The cargo lid of a delivery robot is a hollow shell: a curved outer skin over an inner liner. Two arms inside it carry the lid on its rear hinge pins. Origin on the hinge axis, y forward, z up.

- Hinge: 5 mm pin between ears 8.6 mm apart, joined by metal up to z = -6; the lid opens 80 degrees.
- Skin, inner face: from its lower edge at y = -6, z = 4, a 100 mm radius into the level roof at z = 104.
- Liner, outer faces: a flange with its top at z = 4.5 from y = 17; a wall from y = 33, leaning 3 degrees forward; a level top at z = 85, with a 35 mm corner.
- Two M4 screws come up through the liner's top at y = 86 and 131.
- A rib crosses at y = 158.
- Up to 100 N on one pin, from the lid's weight and its gas spring.
- Rain reaches the hinge. 40 a year.

The room between skin and liner is narrow but deep, so the arm is a flat plate on edge that fills it. I cut it by laser from 8 mm aluminium 6061-T6, which leaves 0.3 mm on each side between the ears.

Its outer edge follows the skin with 0.1 mm for glue, so the arm also stiffens the rear curve. Its inner edge follows the liner. Over the liner's top it is 19 mm deep, and it ends at y = 146, short of the rib.

The skin's lower edge is only 6 mm behind the axis, and the metal between the ears 6 mm below it, so the eye has a radius of 5 mm. Round the 5.1 mm bore that leaves 2.45 mm of wall: 100 N on 39 mm² is under 3 MPa. The bore is reamed, because a laser's edge would wear the pin, and both mouths are chamfered.

The liner's screws go into two M4 threads in the plate's edge, with 2 mm of metal beside them.

CAD program (OpenSCAD, mm):

```openscad
// Hinge arm. Follows the rear curve from the hinge pin up and over the liner; x = 0 is its middle.
// y and z are the robot's, so the hinge axis is at y = -681, z = 519.

$fn = 96;

SIDES = [1, -1];  // right, left
FAR = 1000;  // beyond the robot
LEAD = 0.5;  // a lead-in chamfer
REAR = -690;
FRONT = 92;
ROOF = 626;
ROOF_R = 103;
SKIN = 3;
BOND = 0.1;
HOLD_Y = -379;
MOUTH = [382, 532];
LINER_Z = 520.5;
LINER_TOP = 604;
LINER_DRAFT = 3;
LINER_R = 35;
HINGE_Y = -681;
HINGE_Z = 519;
KNUCKLE_R = 5;
HINGE_PIN = 5;
ARM_T = 8;
ARM_END = -535;
ARM_SCREW_YS = [-595, -550];

flange = LINER_Z + SKIN + BOND;
eps = 0.01;

// Extrudes a y-z profile along x, centred on x = 0.
module across_x(t) {
    rotate([90, 0, 90])
        linear_extrude(t, center = true)
            children();
}

// A rectangle between two corners, in y and z.
module block(y0, y1, z0, z1) {
    translate([y0, z0])
        square([y1 - y0, z1 - z0]);
}

module side_profile(inset) {
    hull() {
        block(REAR + inset, FRONT - inset, inset, ROOF - ROOF_R);
        for (y = [REAR + ROOF_R, FRONT - ROOF_R])
            translate([y, ROOF - ROOF_R])
                circle(ROOF_R - inset, $fn = 360);
    }
}

// The room under the lid, grown by out: its lengthwise section.
module liner_form(out) {
    half = MOUTH[1] / 2 + out;
    top = LINER_TOP - SKIN + out;
    r = LINER_R - SKIN + out;
    // centre of the top fillet, tangent to the drafted wall and the top
    c = half - (top - r - LINER_Z) * tan(LINER_DRAFT) - r / cos(LINER_DRAFT);
    hull() {
        polygon([[HOLD_Y - half, LINER_Z], [HOLD_Y + half, LINER_Z], [HOLD_Y, top]]);
        for (s = SIDES)
            translate([HOLD_Y + s * c, top - r])
                circle(r, $fn = 360);
    }
}

module knuckle() {
    translate([HINGE_Y, HINGE_Z])
        circle(KNUCKLE_R);
    polygon([
        [HINGE_Y - KNUCKLE_R, HINGE_Z],
        [HINGE_Y + KNUCKLE_R, HINGE_Z],
        [HINGE_Y + 2 * KNUCKLE_R, flange],
        [HINGE_Y - KNUCKLE_R, flange]
    ]);
}

module arm_profile() {
    difference() {
        intersection() {
            side_profile(SKIN + BOND);
            block(-FAR, ARM_END, flange, FAR);
        }
        liner_form(SKIN);
        block(HOLD_Y - MOUTH[1] / 2 - SKIN - 4, 0, 0, flange + 4);
    }
    knuckle();
}

// Chamfers the mouth of a bore that runs along z from the origin.
module lead_in(d) {
    translate([0, 0, -eps])
        cylinder(h = LEAD + 2 * eps, r1 = d / 2 + LEAD + eps, r2 = d / 2 - eps);
}

difference() {
    across_x(ARM_T)
        arm_profile();

    translate([0, HINGE_Y, HINGE_Z])
        rotate([0, 90, 0])
            cylinder(h = 2 * ARM_T, d = HINGE_PIN + 0.1, center = true);
    for (s = SIDES)
        translate([s * ARM_T / 2, HINGE_Y, HINGE_Z])
            rotate([0, -90 * s, 0])
                lead_in(HINGE_PIN + 0.1);

    for (y = ARM_SCREW_YS)
        translate([0, y, LINER_TOP - 1])
            cylinder(h = 13, d = 4);
}
```
